In a robot's gripper, a pinion of module 1 with 18 teeth, 7 mm wide, drives each jaw through a toothed bar that presses with 61 N for long periods and 80 N at most. The bar is held to the jaw's foot by two M2.5 screws along the pinion's axis, 13 mm from that axis and 20 mm apart; in the reference setting they stand 15 mm to one side of the pinion and 5 mm to the other, and from there the jaw runs 20 mm toward the nearer screw's side and 10 mm back. The foot's face lies 13 mm from the gripper's wall, a guide carriage starts 16.5 mm from the pinion's axis, and the foot reaches 28 mm and 18 mm to the two sides; 200 bars a year, greased, indoors.

At 80 N the teeth see about 80 / (7 x 1 x 0.4) = 29 MPa, so C45 needs no hardening; blackening keeps rust off.

The travel brings points from 20 mm on one side to 10 mm on the other under the pinion, and the mesh needs a few millimetres more at each end. The bar therefore runs from 28 to 16 mm, 44 mm long, with its end flush with the foot.

It is 12.5 mm wide and clears the gripper's wall by 0.5 mm. Its back lies 16 mm from the pinion's axis, 0.5 mm short of the carriage. The pitch line is at 9 mm, the pinion's pitch radius, and the gaps are widened for 0.08 mm of backlash, so the mesh doesn't bind.

Blank and threads are milled first, then the teeth are cut. The threads are 6 mm deep and leave 1.5 mm of steel to the tooth roots.

The model, in CadQuery:

```python
"""Rack, in the reference setting. The pinion's axis is the x axis; the gripper's wall lies at x = -1, the foot's face at x = 12."""

from math import radians, tan
import cadquery as cq

SIDES = (-1, 1)
PITCH = {2: 0.4, 2.5: 0.45, 3: 0.5, 4: 0.7, 5: 0.8, 6: 1, 8: 1.25, 10: 1.5}
WEB_REAR = -1
PINION_TEETH = 18
MODULE = 1
BACKLASH = 0.08
CARRIAGE = (45.4, 27, 13)
CARRIAGE_HOLES = 20
RACK_BACK, RACK_LENGTH, RACK_GAPS = 16, 44, range(-8, 6)
JAW_WIDTH = 46
OPENING, OPENING_RANGE = 48, (8, 68)  # gap between the shanks of the blades that the jaws carry: in the reference setting, and at both ends of the travel
CARRIAGE_Y = (OPENING - sum(OPENING_RANGE) / 2) / 2


def tapped(body, plane, points, size, depth):
    """Blind threads, with the tap drill two pitches deeper."""
    core = round(size - PITCH[size], 2)
    return (
        body.copyWorkplane(cq.Workplane(plane))
        .pushPoints(points)
        .hole(core, depth + 2 * PITCH[size])
        .pushPoints(points)
        .hole(size, depth)
    )


RACK_FRONT, JAW_AT = WEB_REAR + 0.5, WEB_REAR + CARRIAGE[2]
PITCH_RADIUS = MODULE * PINION_TEETH / 2

rack_screws = [(s * CARRIAGE_HOLES / 2 - CARRIAGE_Y, RACK_BACK - 3) for s in SIDES]

JAW_OUTER = -CARRIAGE_Y - JAW_WIDTH / 2
TOOTH_PITCH = radians(180) * MODULE

flank = tan(radians(20))
rack = cq.Workplane("XY", origin=(RACK_FRONT, JAW_OUTER, PITCH_RADIUS - MODULE)).box(
    JAW_AT - RACK_FRONT, RACK_LENGTH, RACK_BACK - PITCH_RADIUS + MODULE, centered=False
)

half = TOOTH_PITCH / 4 + BACKLASH / 2
gap = [(half + MODULE * flank, PITCH_RADIUS - MODULE), (half - 1.25 * MODULE * flank, PITCH_RADIUS + 1.25 * MODULE)]
tooth_gap = (
    cq.Workplane("YZ", origin=(RACK_FRONT, 0, 0))
    .polyline(gap + [(-u, z) for u, z in gap[::-1]])
    .close()
    .extrude(JAW_AT - RACK_FRONT)
)
for k in RACK_GAPS:  # a tooth of the pinion stands in the gap at y = 0
    rack = rack.cut(tooth_gap.translate((0, k * TOOTH_PITCH, 0)))

rack = tapped(rack, cq.Plane.named("YZ", origin=(JAW_AT, 0, 0)), rack_screws, 2.5, 6)

result = rack
```
